Each hip of an exoskeleton carries a battery on a flat side plate. Design the right one's housing. Positions are (rearward, up) from the hip hinge; depth is outward from the plate.
- Battery: 152 high × 78 × 23 mm, all edges rounded at 3, 600 g, centred at (18, 121), between depths 12 and 35. Foam on the plate presses it outward. Nothing else holds it.
- M3 screws come through the plate at (−34, 96), (70, 140), (38, 204) and (−2, 204).
- A hinge fork, 60 wide and centred on the hinge, lies on the same plate: 11 deep up to height 86, and about 22 deep below height 42.
- A 6 mm cable, plugs fitted, leaves rearward near height 64, through a rubber bush grooved for a 10 mm hole in a 4 mm wall. Behind the bush's 13 mm lip, a 14 mm clamp on the cable takes any pull.
- The wearer's arm swings past, so no sharp edges.
- Thirty a year; tooling is out of the question.

Without tooling, a painted PA12 powder print is the way to get a rounded cover and a fitted cradle in one piece.

The pod is 116 × 174 mm and 40 deep, with 2.5 mm walls. Its upper corners are rounded at 48 and its outer edge at 14, for the arm. The pack's upper corners just clear the inside of that curve.

Three thin ribs, two level and one upright, are cut out to the pack's outline with 0.5 mm round it. They stop it sliding in any direction, and the foam holds it against them at depth 35.

The fork's way in is a stepped notch, 61.2 wide: 24 deep up to height 45, then 12 deep up to 87. The cable port is a 10 mm hole with a 5.5 mm slit toward the plate, so the plugs need not come off. Four bosses inside take M3 inserts, and no screw shows from outside.

CAD program (CadQuery, mm):

```python
"""Right pod."""

import cadquery as cq

HINGE_X = 180
INSERT_D, INSERT_L, BOSS_D = 4, 6, 9
WALL = 2.5
PORT_D = 10
PORT_BOSS = 19
PORT_WALL = 4
PORT_SLIT = 5.5  # from each port to its shell's rim: a cable with its plugs on is pressed through it
SIDE_X, SIDE_T = 148, 10
FORK_W = 60
TANG_T = 11
TANG_TOP = 86
POD_FRONT, POD_BACK, POD_BOTTOM, POD_TOP, POD_T = -40, 76, 38, 212, 40
POD_Y = (POD_FRONT + POD_BACK) / 2
POD_SCREWS = [(POD_FRONT + 6, 96), (POD_BACK - 6, 140), (POD_Y + 20, 204), (POD_Y - 20, 204)]  # none in the side plate's loaded edge
BATTERY, BATTERY_Z, CRADLE_RIBS = (152, 78, 23), 121, 45  # pack of seven 21700 cells
BATTERY_LIFT = TANG_T + 1
POD_PORT = (-16, POD_BACK + 1, POD_BOTTOM + 26)


def form(wall):
    """The pod's rounded block, moved inward by wall."""
    return (
        cq.Workplane("YZ", origin=(wall, 0, 0))
        .center(POD_Y, (POD_BOTTOM + POD_TOP) / 2)
        .rect(POD_BACK - POD_FRONT - 2 * wall, POD_TOP - POD_BOTTOM - 2 * wall)
        .extrude(-POD_T)
        .edges("|X and <Z").fillet(16 - wall)
        .edges("|X and >Z").fillet(48 - wall)
        .faces("<X").edges().fillet(14 - wall)
    )


def make_right_pod():
    """The battery cover on the side plate."""
    # three ribs cradle the pack
    length, width, thickness = BATTERY
    middle = (0, POD_Y, BATTERY_Z)
    pack = cq.Workplane(origin=middle).box(2 * (BATTERY_LIFT + thickness), width + 1, length + 1)
    ribs = (
        cq.Workplane("YZ", origin=middle)
        .rarray(1, 2 * CRADLE_RIBS, 1, 2)
        .rect(2 * width, WALL)
        .extrude(POD_T, both=True)
        .union(cq.Workplane(origin=middle).box(2 * POD_T, WALL, 2 * length))
        .cut(pack)
    )
    bosses = cq.Workplane("YZ", origin=(5, 0, 0)).pushPoints(POD_SCREWS).circle(BOSS_D / 2).extrude(-POD_T - 5)
    room = form(WALL).cut(bosses).cut(ribs)

    port = cq.Workplane("XZ", origin=POD_PORT)
    pod = form(0).union(port.circle(PORT_BOSS / 2).extrude(3)).cut(room)

    # room for the hinge fork's shoulder and tang
    for reach, top in ((HINGE_X - SIDE_X - SIDE_T + 2, BATTERY_Z - length / 2), (TANG_T + 1, TANG_TOP + 1)):
        pod = pod.cut(
            cq.Workplane()
            .box(2 * reach, FORK_W + 1.2, top, centered=(True, True, False))
            .edges("|Z").fillet(1)
        )

    pod = pod.cut(cq.Workplane("YZ").pushPoints(POD_SCREWS).circle(INSERT_D / 2).extrude(-(INSERT_L + 2)))

    # the port, in a wall as thick as its bush's groove, with its slit, which runs toward the rim
    outside = port.workplane(offset=-1)
    return (
        pod.union(port.circle((PORT_BOSS - 1) / 2).extrude(PORT_WALL))
        .cut(outside.circle(PORT_D / 2).extrude(7))
        .cut(outside.center(15, 0).rect(30, PORT_SLIT).extrude(7))
    )


result = make_right_pod()
```
